Behind a patrol robot, an insulating block with the charging contacts must be held 87 mm out from the body's rear wall, where a dock presses on it with 40 N in all. From the block's centre, x across and z up, the block measures 184 × 112 mm and is fixed by M4 screws from outside at (±79, 28), (±79, -22) and (±44, -47), its terminals and screw heads stand out behind at x = ±40, z = 10 and -25, and their leads enter the wall at (0, 27); the wall offers M5 threads at (±107, ±40), each pair under a rubber gasket. A deck 59 mm above shelters the place from rain, sensors begin 70 mm below, and 120 are needed a year.

The job is a stiff stand-off with room behind the block for terminals and leads. One strip of 1.52 mm mild steel, cut by laser and bent four times, does it: a face, two sides and two flanges that lie on the gaskets. It needs no welding and no tool of its own.

The section is as wide and as high as the block. It stays open above and below, since the deck keeps rain off and any water runs out. Six holes of 5.4 mm take clinch nuts, so the block is screwed on from outside. The flange holes are 6 mm for M5, which takes up the bends' errors.

A window of 112 × 62 mm clears all the terminals and screw heads. It leaves 50 mm of height in the face. With 40 N in the middle of a 182 mm span, the moment is 1.8 N m and the stress 95 MPa, even if the block adds no stiffness. Powder coat protects the steel.

CAD program (OpenSCAD, mm):

```openscad
/*
Charging box, drawn where it sits on the robot: z = 0 is the ground and y points forward. The body's rear wall is y = -200, the block's back is y = -287, and the block's centre is at x = 0, z = 241.
*/

$fn = 96;

CLEAR_5 = 5.5;
CLINCH_4 = 5.4;  // self-clinching nut: hole
GASKET_SET = 0.85;
THIN_T = 1.52;
SIDES = [-1, 1];

TUB_END = 200;
BLOCK_W = 184;
BLOCK_H = 112;
BLOCK_Y = -287;
BLOCK_Z = 241;
BLOCK_SCREWS = [for (s = SIDES, p = [[79, 28], [79, -22], [44, -47]]) [s * p[0], p[1]]];
STRIP_ZS = [10, -25];
BOX_X = BLOCK_W / 2 - THIN_T / 2;
BOX_FLANGE = 26;
BOX_WINDOW = [112, 62];
BOX_WINDOW_R = 6;
BOX_FOOT = -TUB_END - GASKET_SET;
BOX_HALF = [
    [-BOX_X - BOX_FLANGE, BOX_FOOT - THIN_T / 2],
    [-BOX_X, BOX_FOOT - THIN_T / 2],
    [-BOX_X, BLOCK_Y + THIN_T / 2]
];
BOX_PATH = concat(BOX_HALF, [for (i = [2:-1:0]) [-BOX_HALF[i][0], BOX_HALF[i][1]]]);
BOX_SCREW_X = 107;
BOX_SCREW_Z = 40;
BOX_SCREWS = [for (i = SIDES, j = SIDES) [i * BOX_SCREW_X, BLOCK_Z + j * BOX_SCREW_Z]];
CUT = 5;  // reach of the cutters to each side

function way(a, b) = (b - a) / norm(b - a);
function left(v) = [-v[1], v[0]];

// Points of a square bend at p, from way a to way b, on one face of the sheet.
function bend(p, a, b, thickness, side) =
    let (
        turn = sign(cross(a, b)),
        centre = p + (b - a) * 1.5 * thickness,
        r = (1.5 - side * turn / 2) * thickness,
        from = -turn * left(a),
        start = atan2(from[1], from[0]),
        steps = $fn / 4
    )
    [for (k = [0:steps]) let (w = start + turn * 90 * k / steps) centre + r * [cos(w), sin(w)]];

function sheet_face(path, thickness, side) =
    let (
        n = len(path) - 1,
        first = way(path[0], path[1]),
        last = way(path[n - 1], path[n])
    )
    concat(
        [path[0] + left(first) * side * thickness / 2],
        [for (i = [1:n - 1])
            each bend(path[i], way(path[i - 1], path[i]), way(path[i], path[i + 1]), thickness, side)],
        [path[n] + left(last) * side * thickness / 2]
    );

// The section of a bent sheet from its middle line; every bend has an inner radius of one thickness.
module folded(path, thickness) {
    back = sheet_face(path, thickness, -1);
    front = sheet_face(path, thickness, 1);
    polygon(concat(back, [for (i = [len(front) - 1:-1:0]) front[i]]));
}

module slab(size, radius) {
    offset(r = radius)
        square([size[0] - 2 * radius, size[1] - 2 * radius], center = true);
}

module hole(x, y, z, d) {
    translate([x, y, z])
        rotate([90, 0, 0])
            cylinder(d = d, h = 2 * CUT, center = true);
}

middle = (STRIP_ZS[0] + STRIP_ZS[1]) / 2;

difference() {
    translate([0, 0, BLOCK_Z])
        linear_extrude(height = BLOCK_H, center = true)
            folded(BOX_PATH, THIN_T);

    translate([0, BLOCK_Y, BLOCK_Z + middle])
        rotate([90, 0, 0])
            linear_extrude(height = 2 * CUT, center = true)
                slab(BOX_WINDOW, BOX_WINDOW_R);

    for (p = BLOCK_SCREWS)
        hole(p[0], BLOCK_Y, BLOCK_Z + p[1], CLINCH_4);

    for (p = BOX_SCREWS)
        hole(p[0], -TUB_END, p[1], CLEAR_5 + 0.5);
}
```
